A 520 kg machine is moved by fork truck. Each of its two fork pockets takes one tine and passes the lift into the base.

Requirements:
- Take tines up to 125 mm wide and 50 mm thick, from either long side of the machine.
- Cross two steel rails, each 100 mm wide and 150 mm high. Measured from the machine's centreline, their faces lie at 165 and 265 mm on both sides. The rails will be cut to suit.
- Leave at least 30 mm of each rail above and below.
- Carry up to two thirds of the machine, 3.4 kN, into the two rails, with knocks from the tines.
- Keep tines away from everything inside the base.
- Hands touch the open ends. The base is painted and stands indoors.

Yearly need: 300.

A closed tube through both rails guides the tine all the way and puts metal back where the rails are cut. Stock tube of 160 × 80 × 5 in S235 opens to 150 × 70 mm, so the largest tine has 25 mm of play in width and 20 mm in height, enough for a driver to find it.

In a 150 mm rail an 80 mm tube leaves about 35 mm above and below, more than the 30 asked. The next question is length: 530 mm brings each end flush with a rail's outer face, where it can be welded all round and nothing sticks out to be hit.

The tube is sawn to length. Its inner and outer end edges are dressed by 0.4 mm, since hands and tines both meet them. It needs no holes, because both ends stay open.

CAD program (FreeCAD, mm):

```python
"""Fork pocket."""

import FreeCAD as App
import Part
from FreeCAD import Vector

EDGE_BREAK = 0.4  # on cut edges that a hand meets; small pieces are tumbled instead
BASE_W = 530
TUBE_WALL = 5
POCKET_W = 160
POCKET_H = 80
POCKET_R = 8


def rounded_bar(length, width, height, radius):
    bar = Part.makeBox(length, width, height, Vector(-length / 2, -width / 2, -height / 2))
    corners = [e for e in bar.Edges if abs(e.CenterOfMass.x) < 0.01]
    return bar.makeFillet(radius, corners)


def tube(length, width, height, wall, radius):
    outside = rounded_bar(length, width, height, radius)
    inside = rounded_bar(length, width - 2 * wall, height - 2 * wall, radius - wall)
    return outside.cut(inside)


def rims(piece, length):
    """The outlines of a piece's end faces."""
    return [e for e in piece.Edges if abs(e.CenterOfMass.x) > length / 2 - 0.01]


pocket = tube(BASE_W, POCKET_W, POCKET_H, TUBE_WALL, POCKET_R)
pocket = pocket.makeChamfer(EDGE_BREAK, rims(pocket, BASE_W))

result = pocket
Part.show(result)
```
